A ring behind the stator's coils joins twelve coils into three phases and takes the supply leads. Datum: motor axis, seen from the front, y up.

- Coil tails, 0.8 mm wire: teeth stand at 15° and every 30° on. Each has one tail 33.8 mm out and 0.5 mm clockwise of its centreline, and one 32.6 mm out and 6 mm anticlockwise.
- The insulator under it is 72 mm across, with 1.7 mm posts at radius 35.05 mm, at 4°, 184° and 274°.
- A bearing boss up to 38.4 mm across passes through the middle. No lead may slip past it to the rotor.
- Four leads, 1.4 mm thick, come in over the top rim: three side by side round x = -2.6, which end on the ring, and earth at x = 5.9, which passes by.
- 200 V, 12.3 A peak.
- 50,000 a year.

Twenty-four tails and three leads need places that never vary, so the ring is a circuit board in FR4, 1.2 mm thick, drilled and routed.

It is 72 mm outside, like the insulator, and 40 mm inside. That leaves 0.8 mm round the boss, too little for a 1.4 mm lead, and a band 16 mm wide for copper.

The tail holes are 1 mm for 0.8 mm wire. Three slots, open at the rim and 2 mm wide, drop over the posts and clock the ring. The phase leads end in 1.3 mm holes at radius 24.4 mm, at 116°, 101° and 86°.

Two notches in the top rim let the leads in: 7.4 mm wide for the three phases and 3.4 mm for earth. One coil tail comes up between them, so a tongue stays there for its pad. It stops 1.4 mm short of the rim and has rounded corners, which keeps its edge off the leads.

The model, in build123d:

```python
"""Connection ring."""

import math
from build123d import *

LAMINATION_T, LAMINATIONS, SLOTS = 0.35, 120, 12
STACK = LAMINATIONS * LAMINATION_T
SLOT_PITCH = 360 / SLOTS
TOOTH_W = 6.4
LINER_T = 0.25
CUFF = 2.3  # liners and wedges stand this far out of the core at both ends: 2.5 mm of creepage
INSULATOR_OD = 72
CAP_R = 0.7
FENCE_H = 6.5
POST_D, POST_R = 1.7, 35.05  # they clock the connection ring
WIRE_PITCH = 0.81
LAYER_STEP = 0.7  # each layer lies in the grooves of the one below, half a place further on
LAYERS = (range(13), (12.2, *range(11, -1, -1)), range(11), range(6, -1, -1))  # the places of the 44 turns, counted in from the first; the second layer starts a little wide
FIRST_TURN, START_LEAD = 33, (33.8, -0.5)  # from the axis, along and across the tooth
RING_T, RING_ID, TAIL_HOLE = 1.2, 40, 1.0  # no lead can slip between its bore and the rear bearing's boss
RING_NOTCHES, RING_NOTCH_FLOOR = ((-2.6, 7.4), (5.9, 3.4)), 32.2  # place and width, for the phase leads and the earth lead
RING_TONGUE, RING_TONGUE_R = 34.6, 0.8  # the tongue between the notches ends at its coil's pad, clear of the leads that leave the potting over it
PHASE_R, PHASE_ANGLES, PHASE_HOLE = 24.4, (116, 101, 86), 1.3  # pads of U, V and W
CAP_T = CUFF + CAP_R


def polar(radius, angle):
    return radius * math.cos(math.radians(angle)), radius * math.sin(math.radians(angle))


def turned(point, angle):
    spot = Vector(*point[:2]).rotate(Axis.Z, angle)
    return spot.X, spot.Y


TEETH = [SLOT_PITCH * (k + 0.5) for k in range(SLOTS)]
POST_ANGLES = (-4, 176, 266)


def coil_corners():
    """The wire's way round its tooth, corner by corner, with the bend radius at each. It steps along the tooth at the rear end, where the layers cross and can't nest."""
    side, end, tail = TOOTH_W / 2 + LINER_T, STACK / 2 + CAP_T, -STACK / 2 - FENCE_H - RING_T - 0.5
    turns = [(FIRST_TURN - WIRE_PITCH * (place + layer % 2 / 2), layer) for layer, places in enumerate(LAYERS) for place in places]
    rear, radius = -end - WIRE_PITCH / 2, CAP_R + WIRE_PITCH / 2
    corners = [(Vector(*START_LEAD, tail), 0), (Vector(*START_LEAD, rear), radius)]
    for (x, layer), (next_x, next_layer) in zip(turns, turns[1:] + turns[-1:]):
        build = WIRE_PITCH / 2 + LAYER_STEP * layer
        corners.append((Vector(x, -side - build, rear), radius))  # it climbs to the next layer in this bend
        radius = CAP_R + build
        rear = -end - WIRE_PITCH * (0.5 + (layer if abs(next_x - x) < 2 * WIRE_PITCH else next_layer))  # it jumps to the short top layer over the one below
        corners += [(Vector(x, y, z), radius) for y, z in ((-side - build, end + build), (side + build, end + build), (side + build, rear))]
    return corners[:-1] + [(Vector(x, side + build, tail), 0)]


COIL_STARTS = [turned(START_LEAD, angle) for angle in TEETH]
COIL_ENDS = [turned(tuple(coil_corners()[-1][0]), angle) for angle in TEETH]
PHASE_PADS = [polar(PHASE_R, angle) for angle in PHASE_ANGLES]
POST_SLOT = POST_D + 0.3

(first, _), (second, _) = RING_NOTCHES
with BuildPart() as ring:
    with BuildSketch() as board:
        Circle(INSULATOR_OD / 2)
        Circle(RING_ID / 2, mode=Mode.SUBTRACT)
        with Locations(*[Location(polar(POST_R + POST_SLOT, 180 - angle), 180 - angle) for angle in POST_ANGLES]):  # the rear insulator is turned over
            SlotCenterToCenter(2 * POST_SLOT, POST_SLOT, mode=Mode.SUBTRACT)
        for x, width in RING_NOTCHES:
            with Locations((x, INSULATOR_OD / 2)):
                RectangleRounded(width, INSULATOR_OD - 2 * RING_NOTCH_FLOOR, 1.5, mode=Mode.SUBTRACT)
        with Locations((first, RING_TONGUE)):
            Rectangle(second - first, INSULATOR_OD / 2 - RING_TONGUE + 1, align=Align.MIN, mode=Mode.SUBTRACT)
        fillet([v for v in board.vertices() if abs(v.Y - RING_TONGUE) < 0.01 and first < v.X < second], RING_TONGUE_R)
        with Locations(*COIL_STARTS, *COIL_ENDS):
            Circle(TAIL_HOLE / 2, mode=Mode.SUBTRACT)
        with Locations(*PHASE_PADS):
            Circle(PHASE_HOLE / 2, mode=Mode.SUBTRACT)
    extrude(amount=RING_T)

result = ring.part
```
